Two of these level plates hold the pivots of a pair of gripping arms in a reel clamp and are welded by their rear edge to an upright back plate. Measured from that plate's front face and the centre line, the pivots stand 60 forward and 195 to either side, in bushes of 50 mm outside diameter, each pulled forward with 58 kN and outward with 37 by the grip; the two plates' middles lie 189 apart in height, and four such arms carry a reel of up to 3500 kg, its axis 830 ahead of their pivots; a curved bumper 8 thick, with its outer face 164 forward at the middle, is welded to the front, and four 12 mm hoses pass through, 56 to 65 forward and up to 110 from the centre, with two 4 mm sensor leads, 32 forward and 95 from the centre. A sensor box may need two M6 screws 115 forward, 80 either side; the hall is dry, and 80 plates are needed a year.

I laser-cut the plate from 25 mm S355, which supports the bush over nearly its full length. The pivot bores are finished after welding, in line with the other plate's, since welding heat would shift them.

Between the pivots a window of 73 × 270 lets the hoses and leads through. It leaves 35 mm of steel inside each bore, and about 39 remain outside. The forward pull of 58 kN runs through these two bridges, 74 × 25 mm, at about 31 MPa. The reel adds to it: a quarter of 3500 kg, 8.6 kN, hangs 830 mm ahead of each pivot, and the two plates take these 7.1 kNm as a couple of up to 38 kN. That makes 96 kN and about 52 MPa in the upper plate. The 8.6 kN also rest on the upper plate, 60 mm ahead of its weld, and bend the 135 mm beside the window with about 37 MPa there. S355 of this thickness yields at 345 MPa. The outward pulls of the two arms balance across the plate.

The rear edge is 540 wide, 75 past each pivot, to give the weld length where the load arrives. The front edge follows the bumper's inner face with 0.2 of gap for the weld.

Every plate gets the two M6 threads, so one pattern serves all places.

The part in build123d (millimetres):

```python
"""Frame plate. Forward is -x: the back plate's front face is at x = -290, the centre line at y = 0 and the underside at z = 0."""

import math
from build123d import *

Z = Vector(0, 0, 1)


def grid(us, vs):
    return [(u, v) for u in us for v in vs]


def both(v):
    return (-v, v)


PLATE = 25  # thickness of this plate and of the back plate
BAR_X = -265
CLAMP_X = BAR_X - PLATE
ARM_SKIN = 8
WELD_GAP = 0.18
PIVOT = (-350, 195)
BUSH_D = 50
BOX_X = -290
BUMPER = [(-428, 180), (-470, 0, 600), (-428, -180)]
CUT = Mode.SUBTRACT


def rounded(points):
    """The lines and arcs round corners (u, v) or (u, v, radius)."""
    spots, runs = [Vector(p[0], p[1]) for p in points], []
    for k, (point, here) in enumerate(zip(points, spots)):
        if len(point) < 3 or not point[2]:
            runs.append([here])
            continue
        back, on = (spots[k - 1] - here).normalized(), (spots[(k + 1) % len(spots)] - here).normalized()
        half = math.acos(back.dot(on)) / 2
        reach = point[2] / math.tan(half)
        runs.append([here + back * reach, here + (back + on).normalized() * point[2] * (1 / math.sin(half) - 1), here + on * reach])
    edges = []
    for run, following in zip(runs, runs[1:] + runs[:1]):
        if len(run) == 3:
            edges.append(Edge.make_three_point_arc(*run))
        if (run[-1] - following[0]).length > 1e-6:
            edges.append(Edge.make_line(run[-1], following[0]))
    return edges


def outline(points):
    return Face(Wire(rounded(points)))


def inset(path, gap):
    """The path that runs gap to the left of this one."""
    spots, out = [Vector(p[0], p[1]) for p in path], []
    lefts = [Z.cross(b - a).normalized() for a, b in zip(spots, spots[1:])]
    for point, here, a, b in zip(path, spots, lefts[:1] + lefts, lefts + lefts[-1:]):
        moved = here + (a + b) * (gap / (1 + a.dot(b)))
        out.append((moved.X, moved.Y, *(r - math.copysign(1, a.cross(b).Z) * gap for r in point[2:])))
    return out


def rect(us, vs, r=0):
    return [(us[0], vs[0], r), (us[1], vs[0], r), (us[1], vs[1], r), (us[0], vs[1], r)]


def twin_v(half):
    return half + [(p[0], -p[1], *p[2:]) for p in half[::-1]]


def about(centre, points):
    return [(centre[0] + u, centre[1] + v) for u, v in points]


def plate(t, corners, holes=(), windows=()):
    """A flat piece: its outline or its diameter, round holes as (diameter, places), and windows."""
    with BuildPart() as piece:
        with BuildSketch():
            if isinstance(corners, list):
                add(outline(corners))
            else:
                Circle(corners / 2)
            for d, places in holes:
                with Locations(*places):
                    Circle(d / 2, mode=CUT)
            if windows:
                add([outline(w) for w in windows], mode=CUT)
        extrude(amount=t)
    return piece.part


BOX_FEET = grid((-115,), both(80))
HOSE_WAY = rect((-385, -312), both(135), 15)

x, y = PIVOT

result = plate(PLATE, [(CLAMP_X, y + 75), (x - 50, y + 55, 45), *inset(BUMPER, ARM_SKIN + WELD_GAP), (x - 50, -y - 55, 45), (CLAMP_X, -y - 75)],
             [(BUSH_D, twin_v([PIVOT])), (6, about((BOX_X, 0), BOX_FEET))], [HOSE_WAY])
```
